This part joins two folding handles to a cooking pot and forms their hinges. Datum: the pot's axis, 65.5 mm above its underside; angles run from the bracket's middle.

The pot's wall is 85 mm in outside radius. Each handle ends in two 3 mm wire ends on one upright hinge line, at radius 86.5 and ±15.5°. The ends point at each other, and the wire starts to bend outward 14.7 mm above and below the datum. The handles are closed loops, fitted before the part goes on the pot. They must turn but not slide out.

The pot has holes for 4 mm rivets at 0° (height 0) and ±25.5° (height 4.5). Its rim begins at +25, and a pan's rim reaches −22.5 when packed. At 1.5 times the full pot's weight, each handle's upper end pulls outward with 53 N. Steam, salt and flame heat. 50,000 a year.

The loops cannot be opened, so the hinge has to be open at the back until it is on the pot. A curved plate with two raised channels does this: the wire ends drop in from behind, and the pot's wall closes the channel.

I press it from 1.2 mm 5052-H32 aluminium, stronger than pot sheet, and anodise it against salt. Each channel is 3.2 mm deep, 0.2 mm over the wire, so riveting does not pinch it. Its sides flare by 22° and its roots are rounded at 2.4 mm, which suits the forming die.

The plate is 31 mm high. Its edges lie 0.8 mm beyond the start of each wire bend, so the bends hold the handle at its height. Between sharp corners it would be 92 mm wide at the top and 78 mm at the bottom; rounding the top ones by 10 mm leaves 87 mm at the widest, with metal all round the outer 4.2 mm rivet holes. The corners are rounded, and both long edges have a shallow notch.

CAD program (CadQuery, mm):

```python
"""Pot bracket. z = 0 is the pot's underside, 65.5 mm below the datum; the bracket's middle faces +X."""

from math import cos, hypot, radians, sin, tan

import cadquery as cq

SHEET = 1
POT_BORE, POT_HEIGHT = 168, 96  # 2.1 litres to the brim
PLATE = 1.2
CHANNEL_FLARE, CHANNEL_ROOT = 22, 2 * PLATE
CHANNEL_PLAY = 0.2  # over the wire, so that the bracket is riveted flat on the wall without strain
BRACKET_Z, BRACKET_HEIGHT = 65.5, 31
CHANNEL = 15.5
RIVET, RIVET_RISE = 25.5, 4.5
EAR = [(46, 15.5, 10), (39, -15.5, 3.5)]
NOTCH = (8.5, 11.5, 4)
RIVET_D = 4.2
WIRE_D = 3
WALL = POT_BORE / 2 + SHEET


def polar(radius, angle, z=0):
    return cq.Vector(radius * cos(radians(angle)), radius * sin(radians(angle)), z)


def rivet_planes():
    """The three rivets of a vessel, on its outer wall, looking outward."""
    spots = [(-RIVET, RIVET_RISE), (0, 0), (RIVET, RIVET_RISE)]
    return [
        cq.Plane(origin=polar(WALL, angle, BRACKET_Z + rise), xDir=(0, 0, 1), normal=polar(1, angle))
        for angle, rise in spots
    ]


def seat(skin):
    """The vessel's wall with its two channels, grown by the thickness of a skin."""
    r = (WIRE_D + CHANNEL_PLAY) / 2
    apex = (r + skin) / sin(radians(CHANNEL_FLARE))
    half = (apex + 2 * r) * tan(radians(CHANNEL_FLARE))
    channel = (
        cq.Workplane("XY")
        .polyline([(apex, 0), (-2 * r, half), (-2 * r, -half)])
        .close()
        .extrude(POT_HEIGHT)
        .edges("|Z and >X")
        .fillet(r + skin)
        .translate((WALL + r, 0, 0))
    )
    body = cq.Workplane("XY").circle(WALL + skin).extrude(POT_HEIGHT).rotate((0, 0, 0), (0, 0, 1), 180)
    for angle in (-CHANNEL, CHANNEL):
        body = body.union(channel.rotate((0, 0, 0), (0, 0, 1), angle))
    return (
        body.edges("|Z")
        .filter(lambda e: e.Center().x > 0 and hypot(e.Center().x, e.Center().y) < WALL + skin + 0.01)
        .fillet(CHANNEL_ROOT - skin)
    )


floor, mouth, depth = NOTCH
top = BRACKET_HEIGHT / 2
side = [(floor, top - depth, PLATE), (mouth, top, PLATE), *EAR, (mouth, -top, PLATE), (floor, depth - top, PLATE)]
corners = side + [(-y, z, r) for y, z, r in reversed(side)]

plate = (
    cq.Workplane("YZ", origin=(0, 0, BRACKET_Z))
    .polyline([(y, z) for y, z, _ in corners])
    .close()
    .extrude(POT_BORE)
)
for y, z, r in corners:
    plate = plate.edges(cq.selectors.NearestToPointSelector((POT_BORE / 2, y, BRACKET_Z + z))).fillet(r)

# A ring of plate on the vessel's wall, with the two channels raised in it
ring = seat(PLATE).cut(seat(0))
plate = plate.intersect(ring)

for plane in rivet_planes():
    plate = plate.cut(cq.Workplane(plane).circle(RIVET_D / 2).extrude(2 * PLATE, both=True))

result = plate
```
